This is the frame and handle of a hand-squeezed sealant gun, used in gloves outdoors; 30,000 a year. Measure x rearward from its front face and y up from the axis of an 8 mm rod.

- **Front:** a cap stack 5.5 mm thick, with two 5 mm holes 18 mm left and right of the axis, must not turn. An M20 x 2.5 screw clamps it with 3 kN and reaches x = 21.
- **Trigger:** turns on a 7.3 mm bush at (54, −29) with 1,745 N; cheeks 10.7 mm apart, swing 38°. Between them a second 7.3 mm bush, on the drive pin, swings from (55, −16) to (47, −18) and must clear the frame.
- **Drive plate:** 20 mm wide, y = −20 to 11; enters sideways and slides from x = 49 to 41.
- **Release sleeve:** 10.9 mm, guided from x = 57 to 63.5, where a 14.6 mm spring seats.
- **Brake plate:** 3 mm thick, 22 mm wide, with a 5.2 mm slot above the rod. It pushes rearward at x = 77.5, y = 18 with 1,500 N, and must stop upright. At the end of the stroke an ear on top of the rod pushes it forward with up to the same force.

One moulding in 30% glass-filled nylon can carry all these seats, and the volume pays for its mould. It parts on the middle plane, so the side view is free: a 4.4 mm web with ribs up to 16 mm wide, and a window through which the drive plate enters. Side cores form the two bosses on the rod's axis; the M20 thread is tapped afterwards.

Between the trigger's cheeks, hub and ribs narrow to 10 mm. The bush presses the hub at 1,745 / (7.3 × 10) = 24 MPa.

The brake plate's slot straddles the web and bears on two 8 mm pegs. Each takes 750 N about 3 mm from the web, roughly 50 MPa in bending. A rib 14 mm below the rod ends at x = 74.5, 3 mm ahead of the pegs, so the plate stops upright. At the end of the stroke the ear pushes about 19 mm above this rib, and the top rib's end, at x = 74.2, backs the plate about 32 mm above it. That end takes 1,500 × 19 / 32 = 890 N, or 445 N on each side of the web, less than a peg does; the lower rib takes the other 610 N.

Two 4.5 mm pegs on the flange reach 5 mm forward and key the cap stack. The handle's back strap is rounded for the palm.

The part in FreeCAD (millimetres):

```python
"""Stock."""

from math import degrees, radians, sin, tan

import FreeCAD as App
import Part
from FreeCAD import Vector

AXIS_HEIGHT = 155
DRAFT, CORE_DRAFT = 1, 0.6
EDGE = 0.8
FAR = 200  # beyond any moulding
SPACER_T = 2
SPIGOT_H = 3
KEYS = 2
KEY_D = 4.5
KEY_R = 18
SCREW_D = 20
WEB_HALF, RIB_HALF, HUB_HALF = 2.2, 8, 5
FLANGE_D, FLANGE_T, CONE_END = 48, 4.5, 8
BOSS_D, BOSS_END, BOSS_CHAMFER = 28, 21, 1.2
REAR_BOSS_D, REAR_BOSS_FROM, REAR_BOSS_TO = 20, 57, 68.5
SEAT_X = 63.5  # seat of the brake spring
SLEEVE_BORE = [(56, 0), (56, 5.55), (SEAT_X, 5.65), (SEAT_X, 7.5), (REAR_BOSS_TO, 7.6), (REAR_BOSS_TO, 0)]
FLANGE_CORING = [(0, 13.5), (0, 21), (2, 20.5), (4, 14)]
FLANGE_RIBS, FLANGE_RIB_T = 8, 2
PEG, PEG_D = (81.5, 18), 8
PEG_CORE_D, PEG_CORE_L = 3.5, 12  # cored from the far side
PIVOT, HUB_D = (54, -29), 14
STOP_Y, STOP_L, STOP_T, STOP_HALF = -14, 7.5, 2.5, 7
PIP, PIP_D = (75, -23), 4
KEEL_Y = -31.5  # the open trigger rests against the keel
WEB = [(1, 22, 0), (3.5, 34, 3), (26, 34.5, 40), (87.5, 23.5, 6), (87.5, 12, 6), (68, 12, 3), (68, 0, 0), (65, -6, 0),
       (81, -44, 0), (88, -48, 0), (79, -57, 0), (86.5, -130, 0), (83.5, -149, 0), (78, -149, 3), (76, -144, 10),
       (76, -133, 60), (55, -50, 20), (49, KEEL_Y, 10), (31, KEEL_Y, 40), (6.5, -33.5, 5), (1, -22, 0)]
WINDOW = [(20.5, 10.3, 0), (23.5, 12.5, 8), (56.5, 13, 6.5), (57.5, 6, 0), (60.5, -8, 0), (60.5, -22, 5), (44, -23, 20),
          (31, -19, 20), (18, -8, 0)]
NECK_RIB = [(59.5, -7, 1), (59.5, -20.5, 4.5), (46, -22.6, 10), (36, -21, 1), (36, -24, 1), (46, -25, 10),
            (63.5, -23.5, 6), (62.5, -7, 1)]
NECK_RIB_PLAN = [(36.5, 2), (47, HUB_HALF), (FAR, HUB_HALF)]  # it runs out into the web
LAND_X = 74.2  # the top rib ends in a land that backs the brake's fork when the rod's ear ends the stroke
TOP_RIB = [(2, 19, 1), (6.5, 31, 3), (29, 31.5, 40), (73, 23.5, 3), (LAND_X, PEG[1], 5), (LAND_X, 13, 1), (70.5, 13, 1),
           (70.5, 21.5, 2), (64, 23, 1), (64, 4, 1), (61.5, 4, 1), (61.5, 23.3, 2), (29, 28.5, 37), (8.5, 28, 1.5), (5, 18, 1)]
LOW_RIB = [(2.5, -19, 1), (9.5, -31, 5), (33, -29.5, 40), (52, -30, 2), (55, -44.5, 15), (77, -66.5, 1),
           (78.5, -65, 1), (57.5, -43, 12), (54.5, -27, 3), (26, -26.5, 30), (11, -28.5, 3), (5, -17.5, 1)]
LOW_RIB_PLAN = [(0, 11), (28, HUB_HALF), (FAR, HUB_HALF)]  # it narrows to pass between the trigger's cheeks
STRAP_SIDE = [(62.5, -3, 0), (77, -42, 14), (87.5, -48, 2.5), (76.5, -55, 11), (85, -134, 70), (80.5, -156, 1.5),
              (85, -156, 3), (90, -137, 60), (80.5, -55.5, 10), (93, -47.5, 2.5), (81, -41, 12), (66.5, -3, 0)]
STRAP_REAR = [(0, -3, 0), (0, -156, 0), (10, -156, 6), (11.5, -140, 80), (11.5, -45, 200), (9, -3, 0)]
STRAP_SECTION = [(0, 0.9), (0, 1.12), (1.28, 1.25)]
STRAP_LEVELS = (-5, -AXIS_HEIGHT, 60)
PIN_HOLE = 7.5
BRAKE_T = 3
SLOPE, CORE_SLOPE = tan(radians(DRAFT)), tan(radians(CORE_DRAFT))
STOP_X = PEG[0] - PEG_D / 2 - BRAKE_T

ORIGIN = Vector(0, 0, 0)
X_AXIS, Y_AXIS, Z_AXIS = Vector(1, 0, 0), Vector(0, 1, 0), Vector(0, 0, 1)


def directions(points, i):
    """The directions from a corner to its neighbours, and half the angle between them."""
    back = (points[i - 1] - points[i]).normalize()
    ahead = (points[(i + 1) % len(points)] - points[i]).normalize()
    return back, ahead, back.getAngle(ahead) / 2


def outline(corners, z=0):
    """The edges of a closed wire with rounded corners, given as (x, y, radius)."""
    points = [Vector(x, y, z) for x, y, _ in corners]
    bends = []
    for i, (_, _, radius) in enumerate(corners):
        corner = points[i]
        back, ahead, half_angle = directions(points, i)
        reach = radius / tan(half_angle)
        middle = corner + (back + ahead).normalize() * (radius / sin(half_angle) - radius)
        bends.append((corner + back * reach, middle, corner + ahead * reach))
    edges = []
    for i, (start, middle, end) in enumerate(bends):
        if corners[i][2]:
            edges.append(Part.Arc(start, middle, end).toShape())
        edges.append(Part.makeLine(end, bends[(i + 1) % len(bends)][0]))
    return edges


def drafted(corners, height):
    """An outline drawn up from the XY plane, narrowing with draft."""
    points = [Vector(x, y, 0) for x, y, _ in corners]
    winding = sum(points[i - 1].cross(point).z for i, point in enumerate(points))
    top_corners = []
    for i, (_, _, radius) in enumerate(corners):
        back, ahead, half_angle = directions(points, i)
        convex = ahead.cross(back).z * winding > 0
        inset = height * SLOPE if convex else -height * SLOPE
        moved = points[i] + (back + ahead).normalize() * (inset / sin(half_angle))
        top_corners.append((moved.x, moved.y, radius - inset if radius else 0))

    base, top = outline(corners), outline(top_corners, height)
    faces = [Part.Face(Part.Wire(base)), Part.Face(Part.Wire(top))]
    for low, high in zip(base, top):
        start, end = low.valueAt(low.FirstParameter), low.valueAt(low.LastParameter)
        top_start, top_end = high.valueAt(high.FirstParameter), high.valueAt(high.LastParameter)
        if isinstance(low.Curve, Part.Circle):
            angle = degrees(low.LastParameter - low.FirstParameter)
            faces.append(Part.makeLine(start, top_start).revolve(low.Curve.Center, low.Curve.Axis, angle))
        else:
            faces.append(Part.Face(Part.makePolygon([start, end, top_end, top_start, start])))
    return Part.makeSolid(Part.Shell(faces))


def both_sides(part):
    """A part joined to its mirror image across the parting plane."""
    return part.fuse(part.mirror(ORIGIN, Z_AXIS))


def slab(corners, half, edge=EDGE):
    """An outline drawn out to both sides of the parting plane, with draft and rounded edges."""
    part = drafted(corners, half)
    if edge:
        top = max(part.Faces, key=lambda f: f.CenterOfMass.z)
        part = part.makeFillet(edge, top.Edges)
    return both_sides(part)


def turned(points):
    """A profile of (x, radius) turned about x."""
    profile = [Vector(x, radius, 0) for x, radius in points + points[:1]]
    return Part.Face(Part.makePolygon(profile)).revolve(ORIGIN, X_AXIS, 360)


def plan(points):
    """All that lies within a view from above, given as (x, half)."""
    far_side = [(x, -half) for x, half in points[::-1] if half]
    view = [Vector(x, -FAR, z) for x, z in points + far_side + points[:1]]
    return Part.Face(Part.makePolygon(view)).extrude(Vector(0, 2 * FAR, 0))


def stations(side_view, rear_view, top, bottom, steps):
    """Evenly spaced levels for a loft, each with its front, back and half from the two views."""
    views = [Part.Face(Part.Wire(outline(view))) for view in (side_view, rear_view)]
    for i in range(steps + 1):
        y = top - (top - bottom) * i / steps
        level = Part.makeLine(Vector(-FAR, y, 0), Vector(FAR, y, 0))
        (front, back), (_, half) = (sorted(v.X for v in view.common(level).Vertexes) for view in views)
        yield y, front, back, half


def flange_coring():
    """Pockets in the flange's face; the ribs between them bear the barrel screw's clamp."""
    inner, outer, side = SCREW_D / 2, FLANGE_D / 2, FLANGE_RIB_T / 2
    rib = drafted([(inner, -side, 0), (outer, -side, 0), (outer, side, 0), (inner, side, 0)], FLANGE_T)
    rib = rib.rotated(ORIGIN, Y_AXIS, -90).translated(Vector(FLANGE_T, 0, 0))
    ribs = [rib.rotated(ORIGIN, X_AXIS, (180 + 360 * i) / FLANGE_RIBS) for i in range(FLANGE_RIBS)]
    coring = turned(FLANGE_CORING)
    for rib in ribs:
        coring = coring.cut(rib)
    return coring


screw_hole = SCREW_D

# lower rib, which runs on round the pivot into the handle
stock = slab(LOW_RIB, RIB_HALF).common(plan(LOW_RIB_PLAN))

# top rib, web, blends at the ribs' roots, and window
stock = stock.fuse(slab(TOP_RIB, RIB_HALF, edge=0)).fuse(slab(WEB, WEB_HALF, edge=0)).removeSplitter()
web_faces = sorted(stock.Faces, key=lambda f: f.Area)[-2:]
roots = [e for face in web_faces for root in face.Wires if not root.isSame(face.OuterWire) for e in root.Edges]
stock = stock.makeFillet(EDGE, roots)
window = Part.Face(Part.Wire(outline(WINDOW, -WEB_HALF)))
stock = stock.cut(window.extrude(Vector(0, 0, 2 * WEB_HALF)))

# neck rib, between the trigger's cheeks, which carries the handle's moment past the drive pin
stock = stock.fuse(slab(NECK_RIB, HUB_HALF).common(plan(NECK_RIB_PLAN)))

# back strap
sections = []
for y, front, back, half in stations(STRAP_SIDE, STRAP_REAR, *STRAP_LEVELS):
    near = [(front + u * (back - front), v * half) for u, v in STRAP_SECTION]
    crown = near + [(near[-1][0], 0)] + [(u, -v) for u, v in near[::-1]]
    poles = [Vector(x, y, z) for x, z in crown]
    curve = Part.BezierCurve()
    curve.setPoles(poles)
    ridge = Vector(front - 2 * SLOPE * half, y, 0)
    sections.append(Part.Wire([curve.toShape(), Part.makeLine(poles[-1], ridge), Part.makeLine(ridge, poles[0])]))
stock = stock.fuse(Part.makeLoft(sections, True, False, False, 8))

# flange and front boss
flange, boss, edge = FLANGE_D / 2, BOSS_D / 2, BOSS_END - BOSS_CHAMFER
stock = stock.fuse(
    turned([(0, 0), (0, flange), (FLANGE_T, flange), (CONE_END, boss), (edge, boss), (edge + boss, 0)])
    .common(plan([(0, FAR), (BOSS_END - SLOPE * FAR, FAR), (BOSS_END, 0)]))
)

# rear boss
stock = stock.fuse(
    Part.makeCylinder(REAR_BOSS_D / 2, REAR_BOSS_TO, ORIGIN, X_AXIS)
    .common(plan([(REAR_BOSS_FROM, 0), (REAR_BOSS_FROM + SLOPE * FAR, FAR), (FAR, FAR)]))
)

# brake pegs and pivot hub
for place, size, half in ((PEG, PEG_D, RIB_HALF), (PIVOT, HUB_D, HUB_HALF)):
    stock = stock.fuse(both_sides(Part.makeCone(size / 2, size / 2 - half * CORE_SLOPE, half, Vector(*place, 0))))

# brake stop and the pip under it
root, upper, lower = STOP_X - STOP_L, STOP_Y + STOP_T / 2, STOP_Y - STOP_T / 2
stock = stock.fuse(slab([(root, lower, 1), (STOP_X, lower, 1), (STOP_X, upper, 1), (root, upper, 1)], STOP_HALF))
stock = stock.fuse(Part.makeCylinder(PIP_D / 2, PIP_D, Vector(*PIP, 0), -X_AXIS))

# cored flange, sleeve bore, cored peg, screw hole and pivot hole
peg_core = PEG_CORE_D / 2
stock = (
    stock.cut(flange_coring())
    .cut(turned(SLEEVE_BORE))
    .cut(Part.makeCone(peg_core, peg_core - PEG_CORE_L * SLOPE, PEG_CORE_L, Vector(*PEG, -RIB_HALF)))
    .cut(Part.makeCylinder(screw_hole / 2, BOSS_END + EDGE, ORIGIN, X_AXIS))
    .cut(Part.makeCylinder(PIN_HOLE / 2, 2 * FAR, Vector(*PIVOT, -FAR)))
)

# keys for the rear cap
key_l = FLANGE_T + SPACER_T + SPIGOT_H
key = Part.makeCone(KEY_D / 2, KEY_D / 2 - key_l * CORE_SLOPE, key_l, Vector(FLANGE_T, 0, KEY_R), -X_AXIS)
for i in range(KEYS):
    stock = stock.fuse(key.rotated(ORIGIN, X_AXIS, 360 * i / KEYS))

result = stock.removeSplitter()
Part.show(result)
```
